Behind the rear end plate of a dry vacuum pump, this cover encloses 25 mL of oil and two shafts, 70 mm apart, whose 74 mm gears turn at 6,000 rpm; it must stay tight with vacuum inside and 1 bar outside. From the plate's face, the gears lie between 9 and 23 mm and the shafts end at 31 mm, while an exhaust pipe crosses at 39.5 mm to one side of the middle line, on which 63 mm are free. From midway between the shafts, the plate has M6 threads at ±38, ±51.5 mm and ±86.5, 0, and a G1/8 sight glass 30 mm below and an R1/8 taper filler plug 20 mm above must be reached from the rear; 1,500 are needed a year.

Oil and vacuum call for a sound casting without joints, and 1,500 a year justify a gravity die. A pressure die would cost more, and gas trapped in the metal could open leaks. A356 suits the process.

The cover follows the gears as an oblong pot. It is 33 mm deep inside, 2 mm more than the shafts need. With a 5 mm floor it ends at 38 mm, 1.5 mm short of the exhaust pipe. The sides have 2° of draft and still clear the gears by 1.6 mm.

Under 1 bar, the floor, 77 mm across, sees about 0.5 × 0.1 × (77 / 5)² = 12 N/mm², so it needs no ribs.

The flange is 10 mm thick under the screw heads. Inside the screws a groove 1.9 mm deep squeezes a 2.5 mm O-ring cord by 24%. Two bosses on the middle line stand 3 mm proud, which gives sight glass and plug 8 mm of thread.

The part in build123d (millimetres):

```python
"""Gear cover. z runs away from the end plate, y points down."""

import math
from build123d import *

DIE_DRAFT = 2
DIE_STOCK = 2
SEAT_STOCK = 1.5
CAST_R = 3
SEAT_D = {6: 12, 8: 16}
SPACING = 70
SHAFT_X = SPACING / 2
BODY_Z = 58
GROOVES = {2: (2.7, 1.5), 2.5: (3.3, 1.9), 3: (4, 2.3)}  # cord: width and depth
SUMP_R, SUMP_SEAL_R, SUMP_CORD, COVER_R = 39.5, 43, 2.5, 51.5
COVER_SCREWS = [*((x, z) for x in (-38, 38) for z in (-COVER_R, COVER_R)), (-SHAFT_X - COVER_R, 0), (SHAFT_X + COVER_R, 0)]
COVER_SEAT_WAYS = [(0, z / COVER_R) if z else (x / abs(x), 0) for x, z in COVER_SCREWS]
GEAR_COVER_T = 38
GEAR_COVER_FLANGE = 10
COVER_WALL = 5
OIL_LEVEL_Z = -30
FILLER_Z = 20
PLUG_BOSS = 3
PIPE_D = 9.728
X, Y, Z = Vector(1, 0, 0), Vector(0, 1, 0), Vector(0, 0, 1)
CUT, TRIM = Mode.SUBTRACT, Mode.INTERSECT
SKETCH_PLANES = {"x": (Plane.YZ, X), "y": (Plane.XZ, Y), "z": (Plane.XY, Z)}
CLEAR = {3: 3.4, 4: 4.5, 5: 5.5, 6: 6.6, 8: 9}


def at(point, way=Z, across=None):
    """A place whose z runs along way, and whose x runs along across."""
    return Plane(origin=point, z_dir=way, x_dir=across or (Y if abs(Vector(way).X) > 0.99 else X)).location


def slope(degrees):
    return math.tan(math.radians(degrees))


def corner(before, point, after, radius):
    """Start, middle and end of the arc that rounds a corner."""
    a, b = (before - point).normalized(), (after - point).normalized()
    half = math.radians(a.get_angle(b)) / 2
    reach = radius / math.tan(half)
    return point + a * reach, point + (a + b).normalized() * (radius / math.sin(half) - radius), point + b * reach


def path(points, radii, closed=False):
    """Straight runs through the points, with an arc at each corner that has a radius."""
    points = [Vector(p) for p in points]
    arcs = [corner(points[k - 1], p, points[(k + 1) % len(points)], r) if r else (p, p, p) for k, (p, r) in enumerate(zip(points, radii))]
    edges = []
    for k, arc in enumerate(arcs):
        if radii[k]:
            edges.append(Edge.make_three_point_arc(*arc))
        onward = arcs[(k + 1) % len(arcs)][0]
        if (closed or k < len(arcs) - 1) and (onward - arc[2]).length > 1e-6:
            edges.append(Edge.make_line(arc[2], onward))
    return Wire(edges)


def outline(*points):
    """A sketch through (u, v) or (u, v, corner radius)."""
    return Face(path([p[:2] for p in points], [p[2] if len(p) > 2 else 0 for p in points], closed=True))


def rect(u0, u1, v0, v1, r=0):
    return outline((u0, v0, r), (u1, v0, r), (u1, v1, r), (u0, v1, r))


def disc(d, u=0, v=0):
    return Pos(u, v) * Face(Wire.make_circle(d / 2))


def discs(d, places):
    return [disc(d, *p) for p in places]


def slot(u0, u1, v0, v1):
    return rect(u0, u1, v0, v1, min(u1 - u0, v1 - v0) / 2)


def seats(m, points, ways):
    """Seats for screw heads, each open toward an edge."""
    r = SEAT_D[m] / 2
    return [Pos(*p) * Rot(0, 0, math.degrees(math.atan2(v, u))) * slot(-r, 3 * r, -r, r) for p, (u, v) in zip(points, ways)]


def oblong(r):
    """The outline at a distance r round both shafts."""
    return rect(-SHAFT_X - r, SHAFT_X + r, -r, r, r)


def prism(axis, sketch, start, end, mode=Mode.ADD):
    """Extrudes a sketch, or several, along x (drawn in y, z), y (in x, z) or z (in x, y)."""
    plane, way = SKETCH_PLANES[axis]
    faces = [Pos(way * start) * (plane * face) for face in (sketch if isinstance(sketch, list) else [sketch])]
    extrude(faces, amount=end - start, dir=way, mode=mode)


def drafted(sketch, start, end, draft, mode=Mode.ADD, axis="z", nose=0):
    """Extrudes from start to end, narrowing by the draft angle; nose rounds the far end's edges."""
    plane, way = SKETCH_PLANES[axis]
    rise = (end - start) * plane.z_dir.dot(way)
    body = Solid.extrude_taper(sketch if sketch.normal_at().Z > 0 else -sketch, Z * abs(rise), draft)
    if nose:
        body = body.fillet(nose, body.edges().group_by(Axis.Z)[-1])
    add(Pos(way * start) * (plane * (body if rise > 0 else body.mirror(Plane.XY))), mode=mode)


def turned(*profile, places=(Location(),), mode=Mode.ADD):
    """Revolves a half section of (radius, z) or (radius, z, corner radius) about the z of each place."""
    body = Solid.revolve(Plane.XZ * outline(*profile), 360, Axis.Z)
    add([place * body for place in places], mode=mode)


def boss(d, high, points, way=Z):
    """Cast bosses, with a fillet at the foot."""
    r = d / 2
    turned((0, -1), (r + 2.2, -1), (r + 2.2, 0), (r, 0, 2), (r - high * slope(DIE_DRAFT), high), (0, high), places=[at(p, way) for p in points])


def blend(body, radius=CAST_R):
    """Fillets the inside corners that the last feature has made."""
    fillet(body.edges(Select.NEW).filter_by(lambda edge: edge.is_interior), radius)


def oblong_groove(axis, r, cord):
    """Groove round both shafts, in the face at 0."""
    wide, deep = GROOVES[cord]
    prism(axis, oblong(r + wide / 2) - oblong(r - wide / 2), 0, deep, CUT)


GEAR_PORTS = [(0, -OIL_LEVEL_Z), (0, -FILLER_Z)]


def gear_cover_casting():
    with BuildPart() as casting:
        drafted(oblong(BODY_Z), -DIE_STOCK, GEAR_COVER_FLANGE + SEAT_STOCK, DIE_DRAFT, nose=1.5)
        drafted(oblong(SUMP_R + COVER_WALL), 0, GEAR_COVER_T, DIE_DRAFT, nose=5)
        blend(casting)
        boss(17, PLUG_BOSS + DIE_STOCK, [(*port, GEAR_COVER_T) for port in GEAR_PORTS])
        drafted(oblong(SUMP_R), -DIE_STOCK, GEAR_COVER_T - COVER_WALL, DIE_DRAFT, CUT, nose=CAST_R)
    return casting.part


top = GEAR_COVER_T + PLUG_BOSS
with BuildPart() as cover:
    add(gear_cover_casting())
    prism("z", oblong(BODY_Z + 1), 0, top, TRIM)
    oblong_groove("z", SUMP_SEAL_R, SUMP_CORD)
    prism("z", seats(6, COVER_SCREWS, COVER_SEAT_WAYS), GEAR_COVER_FLANGE, top, CUT)
    prism("z", [*discs(CLEAR[6], COVER_SCREWS), *discs(PIPE_D, GEAR_PORTS)], 0, top, CUT)

result = cover.part
```
